Each rear corner of the robot rolls on a bought swivel caster with an M10 stem, whose seat must be 85 mm above the floor. The chassis plate's top is only 39 above the floor, and the caster turns in a 122 mm hole in it, sweeping a radius of 54; its wheel stands 22 off the stem's axis. We need the piece that holds the stem above that hole.

The plate has M5 threads at 77 either side of the stem's axis and 14 fore and aft. The stem has 18 mm of thread above its seat and gets a lock nut.

Worst case, the laden robot rocks back on to its two rear casters: 420 N on each, plus knocks at lift sills. Indoor use, wet floors now and then. 4,000 a year.

The seat is 46 above the plate, so I bridge the hole with a hat: one strip of 4 mm mild steel, 50 wide, laser cut and bent four times, then zinc plated against wet floors.

The legs stand 118 apart inside, which leaves 5 mm beside the turning wheel. Their feet turn outward over the threads, where a hex key reaches them from above.

The top is the part that works. It is worst with the wheel turned sideways, 22 off the stem. Taken as a beam of 122 mm, it then sees 420 × 83/122 × 61 = 17.4 N m. Through the 10.4 mm stem hole 39.6 mm of width remain, a section of 106 mm³, so the stress is about 165 MPa. Mild steel yields at 235, which leaves some room for sill knocks. The stem's thread still stands 14 mm above the sheet for its nut.

The model, in FreeCAD:

```python
"""Caster bracket. Its origin is on the stem's axis at the chassis plate's top, which stands 39 above the ground and is called FLOOR here."""

import FreeCAD as App
import Part
from FreeCAD import Vector

CORNERS = ((-1, -1), (1, -1), (-1, 1), (1, 1))
CLEAR = {2: 2.4, 3: 3.4, 4: 4.5, 5: 5.5, 6: 6.6, 8: 9, 10: 11}
PLATE_Z, PLATE_T = 34, 5
FLOOR = PLATE_Z + PLATE_T
CASTER_H = 85
CASTER_SCREWS, BRACKET_T = [(sx * 77, sy * 14) for sx, sy in CORNERS], 4


def holes(shape, z, points, d, depth):
    """Holes that go in below a height."""
    return shape.cut([Part.makeCylinder(d / 2, depth, Vector(x, y, z - depth)) for x, y in points])


def strip(points, t, width, inner=1):
    """Sheet that is bent along a middle line; inner is the bend radius in thicknesses."""
    spots = [Vector(x, 0, z) for x, z in points]
    ways = [(b - a).normalize() for a, b in zip(spots, spots[1:])]
    left, right, corners = [], [], []
    for spot, a, b in zip(spots, [ways[0], *ways], [*ways, ways[-1]]):
        aside = Vector(-a.z - b.z, 0, a.x + b.x) * (t / 2 / (1 + a.dot(b)))
        left.append(spot + aside)
        right.append(spot - aside)
        turn = a.x * b.z - a.z * b.x
        if abs(turn) > 1e-6:
            corners += [(left[-1], t * (inner + (turn < 0))), (right[-1], t * (inner + (turn > 0)))]
    face = Part.Face(Part.makePolygon(right + left[::-1] + right[:1]))
    face.translate(Vector(0, -width / 2, 0))
    sheet = face.extrude(Vector(0, width, 0))
    for corner, r in corners:
        edge = min(sheet.Edges, key=lambda e: e.CenterOfMass.distanceToPoint(corner))
        sheet = sheet.makeFillet(r, [edge])
    return sheet


t, high = BRACKET_T, CASTER_H - FLOOR
half = [(85, t / 2), (61, t / 2), (61, high + t / 2)]
p = strip([(-x, z) for x, z in half] + half[::-1], t, 50)
p = holes(p, high + t, [(0, 0)], 10.4, t)
p = holes(p, t, CASTER_SCREWS, CLEAR[5], t)

result = p
Part.show(result)
```
